Please draw the front half of a pneumatic piston for a 25 mm bore at up to 8 bar, which means 393 N of thrust. Measure from its rear end. The rod's 9.96 mm shoulder seats on its front face; the shoulder has a 0.2 mm broken edge. The rod goes on as a 6 mm stub through the piston. A 6 × 1 O-ring on the stub, right behind the shoulder, must stop air leaking along it, and it is pushed in blind with the rod.

Behind the piston come a brittle ring magnet, 20 × 10 × 8, and a separate disc that carries the wear band. A nut on the stub clamps the lot. The double-acting seal is 25 × 19 × 2.6. Piston and magnet together may take 15 mm of length. We build 600 slides a year with one each.

The part is round throughout, so it is turned from 6061-T6 bar. The wear band on the disc does the guiding, which lets this piece run clear of the bore at 24.6 mm diameter. Its head is 6.5 mm thick and holds the seal in a 3 mm groove with a 19 mm floor.

A 9.8 mm spigot carries the magnet. At 8.1 mm it is 0.1 mm longer than the magnet, so the nut's force goes through aluminium and cannot crack the ferrite.

The O-ring sits in a recess in the front face, 7.6 mm across and 1.6 mm deep. The gap beside the 6 mm stub is 0.8 mm, a squeeze of 20%. Since the ring goes in blind, the recess opens at 20 degrees to 8.1 mm, just wider than the ring, and tumbling rounds the edges. The shoulder still bears on about 20 mm², where full thrust adds at most 20 MPa to the pressure from the nut.

CAD program (build123d, mm):

```python
"""Piston. z = 0 is the spigot's rear end; the front face, where the rod's shoulder seats, is at z = 14.6."""

from math import radians, tan
from build123d import *

EDGE = 0.3
BORE = 25
PISTON_D = 24.6
PISTON_T = 6.5
PISTON_HOLE = 6.1
MAGNET_T = 8
SPIGOT_D, SPIGOT_L = 9.8, MAGNET_T + 0.1
PISTON_L = SPIGOT_L + PISTON_T
PISTON_GROOVE = (19, SPIGOT_L + 1.75, 3)  # grooves: floor diameter, start, width
STUB_SEAL_D, STUB_SEAL_DEPTH = 7.6, 1.6  # O-ring 6 x 1
STUB_SEAL_LEAD, STUB_SEAL_ANGLE = 0.7, 20  # lead-in to ISO 3601-2, wider at its mouth than the ring
STUB_SEAL_MOUTH = STUB_SEAL_D + 2 * STUB_SEAL_LEAD * tan(radians(STUB_SEAL_ANGLE))


def half_section(outside, inside=None):
    """Half the section of a round piece, from (diameter, z) points that rise along its outside and its inside."""
    inside = inside or [(0, outside[0][1]), (0, outside[-1][1])]
    with BuildSketch(Plane.XZ, mode=Mode.PRIVATE) as section:
        Polygon(*[(d / 2, z) for d, z in outside + inside[::-1]], align=None)
    return section.sketch


def groove(floor, start, width, mouth):
    revolve(half_section([(max(floor, mouth), start), (max(floor, mouth), start + width)], [(min(floor, mouth), start), (min(floor, mouth), start + width)]), Axis.Z, mode=Mode.SUBTRACT)


def barrel(d, start, end, first=EDGE, last=EDGE):
    """(diameter, z) points of one diameter, with a 45 degree edge at either end; a negative edge opens a bore."""
    return [(d - 2 * first, start)] * bool(first) + [(d, start + abs(first)), (d, end - abs(last))] + [(d - 2 * last, end)] * bool(last)


PISTON_OUTSIDE = barrel(SPIGOT_D, 0, SPIGOT_L, last=0) + barrel(PISTON_D, SPIGOT_L, PISTON_L)
PISTON_INSIDE = barrel(PISTON_HOLE, 0, PISTON_L - STUB_SEAL_DEPTH, 0, 0) + barrel(STUB_SEAL_D, PISTON_L - STUB_SEAL_DEPTH, PISTON_L - STUB_SEAL_LEAD, 0, 0) + [(STUB_SEAL_MOUTH, PISTON_L)]

with BuildPart() as piston:
    revolve(half_section(PISTON_OUTSIDE, PISTON_INSIDE), Axis.Z)
    groove(*PISTON_GROOVE, BORE)

result = piston.part
```
